This part turns a handle's swing into wire travel for a small steered arm.
- It sits on an 8 mm axle, against an 11 mm collar. From the collar's face the axle is 7 mm long, with a flat 0.5 mm deep centred at 3.5 mm.
- Two 0.7 mm wire ropes arrive from the same side, parallel, 10 mm either side of the axle and 3.5 mm above the collar. Each ends in a 2.5 mm barrel nipple.
- A swing of 25° either way must wind on 4.4 mm of one wire and pay out the other, and both must stay on a tangent.
- A wire can pull with 70 N.
- The fastening to the axle must be reached from the side where the wires arrive, between them.
- 100 a year, used dry indoors.

4.4 mm in 25° (0.436 rad) asks for a 10 mm radius to the wire's middle, which also matches the wires' spacing. The groove's floor is therefore 19.3 mm across, and the groove is 1 mm wide for the 0.7 mm rope. The rim is 23 mm, so the rope lies well below it.

I turn it from brass C360, which cuts cleanly and leaves a smooth floor for the rope. Two 2.5 mm holes along the axis take the nipples. They sit 45° past the points where the wires touch, so 20° of wrap is left when a wire is fully paid out. With a plain hole, 1.5 mm of rim on the outside would keep a nipple from going in with its rope on. So each hole has a slot 1 mm wide, cut straight outward through the rim, from the face away from the collar down to the groove. Once in, the rope swings aside along the groove, under whole rim, and that keeps the nipple in its hole. A sharp edge would cut the rope where it turns into the groove, so the edges of the hole's mouth there are rounded to 1 mm. The rounding ends 14° from the hole, which leaves a fully paid out wire 6° on the groove's floor.

The torque is 70 N x 10 mm = 0.7 N m. An M4 set screw on the axle's flat carries it. Between bore and groove it has 5.6 mm of full thread, and it enters midway between the two wires, where a key can reach it.

The part in OpenSCAD (millimetres):

```openscad
/* Drum. Stands on the axle's collar; each wire ends in a barrel nipple. A full swing of the handle winds on what a full bend of the arm takes.
The collar's face is at z = 5.2, and the wires arrive from +y. */

$fn = 96;
eps = 0.01;

JOURNAL = 8;
DRUM_R = 10;  // to the middle of the wire
DRUM_RIM = 23;
DRUM_Z = [5.2, 12.2];
WIRE_Z = 8.7;
BARREL_D = 2.5;
BARREL_ANGLE = 45;
EDGE = 0.3;

WIRE = 0.7;
GROOVE = 1;
ROPE_SLOT = 1;  // the slot that lets a nipple's rope in
TURN_R = 1;  // the rounded edges that the rope turns over
TURN_ANGLE = 14;

low = DRUM_Z[0];
top = DRUM_Z[1];
floor_d = 2 * DRUM_R - WIRE;
barrel_r = DRUM_R - BARREL_D / 2;

function polar(r, angle) = [r * cos(angle), r * sin(angle)];

turns = [for (a = [-TURN_ANGLE, TURN_ANGLE]) polar(floor_d / 2 - TURN_R + 0.01, a)];  // the rounded edges' centres, 0.01 out so that they cut the floor cleanly

module body() {
    bore = JOURNAL / 2;
    rim = DRUM_RIM / 2;
    rotate_extrude()
        polygon([
            [bore, low + EDGE], [bore + EDGE, low],
            [rim - EDGE, low], [rim, low + EDGE],
            [rim, WIRE_Z - GROOVE / 2], [floor_d / 2, WIRE_Z - GROOVE / 2],
            [floor_d / 2, WIRE_Z + GROOVE / 2], [rim, WIRE_Z + GROOVE / 2],
            [rim, top - EDGE], [rim - EDGE, top],
            [bore + EDGE, top], [bore, top - EDGE]
        ]);
}

module nipple_seat() {
    translate([barrel_r, 0, low - eps])
        cylinder(d = BARREL_D, h = top - low + 2 * eps);

    // the rope's way in, from the outer face to the groove
    translate([barrel_r, -ROPE_SLOT / 2, WIRE_Z])
        cube([DRUM_RIM, ROPE_SLOT, top]);

    // rounds the hole's mouth in the groove
    translate([0, 0, WIRE_Z])
        linear_extrude(GROOVE, center = true)
            difference() {
                polygon([
                    turns[0], polar(DRUM_RIM / 2, -TURN_ANGLE),
                    polar(DRUM_RIM / 2, TURN_ANGLE), turns[1]
                ]);
                for (p = turns)
                    translate(p) circle(TURN_R);
            }
}

difference() {
    body();
    translate([0, 0, WIRE_Z])
        rotate([-90, 0, 0])
            cylinder(d = 4, h = DRUM_RIM);
    for (angle = [-BARREL_ANGLE, 180 + BARREL_ANGLE])
        rotate([0, 0, angle]) nipple_seat();
}
```
